The sorter's sloping control panel needs a front skin with seven keys that keeps dust out of the switches. Measure from the middle of the panel's top edge, down the slope.

- Recess: from 6.7 to 56.3 mm down, 0.25 mm deep. Its ends follow an ellipse with half-axes of 126.3 mm across and 226.5 mm down the slope, centred 130.5 mm above the top edge.
- Switches: two at 24.5 mm down, 59.5 mm either side; five at 44 mm down, 24 mm apart, the third in the middle. Their plungers end 0.45 mm above the recess floor, travel 0.25 mm and need 2 N. The user should feel no more than 4 N.
- Display: 89 × 19 mm of digits, centred 24.5 mm down, behind a clear pane of 94 × 24 mm that lies under the skin.

Holes in the panel will follow your key shapes. Dry indoor use, 20,000 a year.

One self-adhesive film can close the panel and serve as all seven keys. Polycarbonate can be embossed hot and flexes under a finger. Stock 0.254 mm film fills the recess, and about 0.05 mm of adhesive lifts it that much above the panel. The adhesive is left off under the keys, or they would stick to the plungers.

The keys stand 0.5 mm proud on sloping flanks. With the adhesive under the film, that puts their underside 0.1 mm above the plungers, so the switches aren't held pressed. A full press takes 0.1 + 0.25 = 0.35 mm of the 0.5 mm. The film may add 1 to 1.5 N to the switch's 2 N, which is to be tested.

The two keys beside the display are larger, 18 × 14 mm, for the commands used most. The five below are 13 × 10.5 mm, with 11 mm between them against double presses.

An opening of 86 × 19 mm shows the digits. The film overlaps the clear pane by 4 mm at the ends and 2.5 mm above and below, and so holds it in place. After embossing, the opening and the outline are cut with a steel-rule die.

CAD program (CadQuery, mm):

```python
"""Keypad."""

from math import asin, atan, cos, degrees, hypot, pi, radians, sin, sqrt
import cadquery as cq

DRUM_R = 133.5
PANEL_X, PANEL_SLOPE = -73, 56
FILM_T = 0.254
FILM_R = 126
KEYPAD_Y = (-7, -56)
DISPLAY_Y = -24.5
DISPLAY = (86, 19)
BIG_KEY, BIG_KEY_X, SMALL_KEY, KEY_PITCH, KEY_Y = (18, 14), 59.5, (13, 10.5), 24, -44
KEYS = [((x, DISPLAY_Y), BIG_KEY) for x in (BIG_KEY_X, -BIG_KEY_X)] + [((k * KEY_PITCH, KEY_Y), SMALL_KEY) for k in range(-2, 3)]
KEY_PROUD, KEY_FLANK = 0.5, 0.4  # embossed in the film


def film(top, bottom, corner):
    """A strip of the panel, whose ends follow the panel's edge."""
    lean = cos(radians(PANEL_SLOPE))
    a, b, middle = FILM_R, (FILM_R + 0.5) / lean, -PANEL_X / lean

    # the ellipse's parameter at the bottom edge, and where the corner's arc meets it
    low = asin((bottom - middle) / b)
    high = asin((top - middle) / b)
    for _ in range(20):
        normal = hypot(b * cos(high), a * sin(high))
        high = asin((top - corner + corner * a * sin(high) / normal - middle) / b)
    normal = hypot(b * cos(high), a * sin(high))
    x, y = a * cos(high), middle + b * sin(high)
    flat = x - corner * b * cos(high) / normal

    return (
        cq.Workplane("XY")
        .moveTo(a * cos(low), bottom)
        .ellipseArc(a, b, degrees(low), degrees(high))
        .tangentArcPoint((flat, top), relative=False)
        .lineTo(-flat, top)
        .tangentArcPoint((-x, y), relative=False)
        .ellipseArc(a, b, degrees(pi - high), degrees(pi - low))
        .close()
    )


def barrel(size, grow=0):
    """The outline of a key."""
    x, y, arch = size[0] / 2 + grow, size[1] / 2 + grow, 1.3
    r = (x * x + arch * arch) / (2 * arch)
    corner = 1.5 + grow

    # the corner's arc runs from (x, side) to (u, v)
    rise = sqrt((r - corner) ** 2 - (x - corner) ** 2)
    side = y - r + rise
    u, v = (x - corner) * r / (r - corner), y - r + rise * r / (r - corner)

    return (
        cq.Workplane("XY")
        .moveTo(x, -side)
        .lineTo(x, side)
        .tangentArcPoint((u, v), relative=False)
        .tangentArcPoint((-u, v), relative=False)
        .tangentArcPoint((-x, side), relative=False)
        .lineTo(-x, -side)
        .tangentArcPoint((-u, -v), relative=False)
        .tangentArcPoint((u, -v), relative=False)
        .tangentArcPoint((x, -side), relative=False)
        .close()
    )


def key(at, size, lift):
    """A key as it stands under the film; lifted by the film's thickness, as it stands under its face."""
    return (
        barrel(size, lift / 2)
        .extrude(KEY_PROUD, taper=degrees(atan(KEY_FLANK / KEY_PROUD)))
        .translate((*at, lift))
    )


display = cq.Workplane("XY", origin=(0, DISPLAY_Y, 0)).box(*DISPLAY, 2).edges("|Z").fillet(1)
keypad = film(*KEYPAD_Y, 6).extrude(FILM_T).cut(display)

for at, size in KEYS:
    keypad = keypad.union(key(at, size, FILM_T)).cut(key(at, size, 0))

result = keypad
```
